This wheel is the large pulley of the first belt stage in a robot's tool drive. Datum: underside of the bearing above it, on the shaft's axis; z up, mm.
- Shaft: 17 across, ending at z −16.5, with a 5 mm wide key standing 2 proud.
- Bearing: its inner ring, 24.4 across, rests on the wheel; everything outside that ring stands still at z 0.
- Belt: AT3, 16 wide, z −18.25 to −2.25, from a 22-tooth motor pulley; reduction 4.2 to 4.5.
- Below, a washer 22 across clamps the wheel from its lower hub face at z −17; washer and screw head stand 9.7 high. The floor is at z −28.
- A wall stands 49 from the axis.
- Torque 7.2 N m; light weight helps, as it starts and stops with the tool.
- 3,000 a year.

With 22 teeth on the motor, 96 here give 4.36:1. The tips then measure 91.3 mm across, so wheel and belt clear the wall by about 2.5 mm.

The blank is sawn from 6061-T6, turned, hobbed and broached for the key. Six 16 mm holes on a 58 mm circle take out weight between hub and rim.

The toothed face is 17.5 mm wide. A 24 mm hub stands 1.5 mm above it, so the wheel presses only on the bearing's inner ring and its rim turns clear of the fixed parts.

Underneath, a recess 30 mm across and 2 mm deep takes the clamping washer. The screw's head then ends 1.3 mm above the floor; without the recess it would foul the floor by 0.7 mm. The bore starts in this recess and is 17 mm long, 0.5 mm beyond the shaft's end, so the washer clamps the wheel and not the shaft.

The model, in build123d:

```python
"""Idler wheel, from its underside at z = 0, which is z -19 in the brief."""

import math
from build123d import *

UP = (Align.CENTER, Align.CENTER, Align.MIN)
CENTRE = [(0, 0)]


def polar(r, angle, about=(0, 0)):
    return about[0] + r * math.cos(math.radians(angle)), about[1] + r * math.sin(math.radians(angle))


def circle(d, count, start=0, about=(0, 0)):
    return [polar(d / 2, start + 360 * k / count, about) for k in range(count)]


def pitch_d(teeth, belt):
    return teeth * belt["pitch"] / math.pi


def tip_d(teeth, belt):
    return round(pitch_d(teeth, belt) - 2 * belt["cord"], 2)


FIT = 0.04
EDGE = 0.5
AT3 = dict(pitch=3, cord=0.205, root=1.5, tip=0.2, back=0.8)
GROOVE_DEPTH, GROOVE_FLANK = 1.1, 25
WHEEL_TEETH = 96
LOW_TEETH_Z = 236
LOW_FACE = 17.5
B6203 = (17, 40, 12, 24.4)
IDLER_BEARINGS = (255, 272)
PINION_KEY = (5, 5.5, 1.5, 15.5)
WHEEL_WEB, WHEEL_KEYWAY, WHEEL_HOLES, WHEEL_HOLE_D = 2, 10.8, circle(58, 6, 30), 16
WHEEL_OUTSIDE = [(tip_d(WHEEL_TEETH, AT3), 0, LOW_FACE), (24, LOW_FACE, IDLER_BEARINGS[0] - LOW_TEETH_Z)]
WHEEL_INSIDE = [(30, 0, WHEEL_WEB), (B6203[0] + FIT / 2, WHEEL_WEB, IDLER_BEARINGS[0] - LOW_TEETH_Z)]


def turned_profile(outside, inside=(), edge=EDGE):
    """Points of (diameter, z) round a turned piece, from its steps of (diameter, from, to), with its edges chamfered."""
    low, high = outside[0][1], outside[-1][2]
    bore = [(d, z) for d, z0, z1 in inside for z in (z0, z1)] or [(0, low), (0, high)]
    if bore[0][1] > low + 1e-6:
        bore = [(0, low), (0, bore[0][1])] + bore
    corners = [Vector(d / 2, z) for d, z in [(d, z) for d, z0, z1 in outside for z in (z0, z1)] + bore[::-1]]
    points = []
    for a, b, c in zip(corners[-1:] + corners, corners, corners[1:] + corners[:1]):
        size = round(min(edge, 0.3 * (a - b).length, 0.3 * (c - b).length), 1)
        points += [b + (a - b).normalized() * size, b + (c - b).normalized() * size] if b.X and size and (b - a).cross(c - b).Z > 0 else [b]
    return [(round(2 * p.X, 3), round(p.Y, 3)) for p in points]


def section(outside, inside=(), edge=EDGE):
    """The sketch that a turned piece is revolved from."""
    with BuildSketch(Plane.XZ) as sketch:
        Polygon(*[(d / 2, z) for d, z in turned_profile(outside, inside, edge)], align=None)
    return sketch.sketch


def disc(d, z0, z1, at=CENTRE, mode=Mode.ADD):
    with Locations(*[(x, y, min(z0, z1)) for x, y in at]):
        Cylinder(d / 2, abs(z1 - z0), align=UP, mode=mode)


def bore(d, z0, z1, at=CENTRE):
    disc(d, z0, z1, at, Mode.SUBTRACT)


def belt_tooth(belt, reach, mode=Mode.ADD):
    """A belt's tooth, from its tip at the origin along +x."""
    half = belt["root"] / 2
    Polygon(*both_sides([(0, -half), (reach, -half - reach * math.tan(math.radians(GROOVE_FLANK)))]), align=None, mode=mode)


def grooves(teeth, belt, z0, z1):
    """Grooves of the belt's tooth form, with rounded tips."""
    tip = tip_d(teeth, belt) / 2
    with BuildSketch() as teeth_plan:
        Circle(tip)
        with PolarLocations(tip - GROOVE_DEPTH, teeth):
            belt_tooth(belt, GROOVE_DEPTH + 0.1, Mode.SUBTRACT)
        fillet(teeth_plan.vertices().filter_by(lambda v: math.hypot(v.X, v.Y) > tip - 0.01), belt["tip"])
    with BuildSketch(Plane.XY.offset(z0)) as sketch:
        Circle(tip + 1)
        add(teeth_plan.sketch, mode=Mode.SUBTRACT)
    extrude(sketch.sketch, amount=z1 - z0, mode=Mode.SUBTRACT)


def block(x0, x1, y0, y1, z0, z1, mode=Mode.ADD):
    with Locations((x0, y0, z0)):
        Box(x1 - x0, y1 - y0, z1 - z0, align=Align.MIN, mode=mode)


def both_sides(half):
    """An outline that is symmetric about its first axis, from one side of it."""
    return half + [(u, -v) for u, v in half[::-1]]


with BuildPart() as wheel:
    revolve(section(WHEEL_OUTSIDE, WHEEL_INSIDE), Axis.Z)
    grooves(WHEEL_TEETH, AT3, 0, LOW_FACE)
    bore(WHEEL_HOLE_D, 0, LOW_FACE, WHEEL_HOLES)
    block(0, WHEEL_KEYWAY, -PINION_KEY[0] / 2, PINION_KEY[0] / 2, *WHEEL_INSIDE[1][1:], Mode.SUBTRACT)

result = wheel.part
```
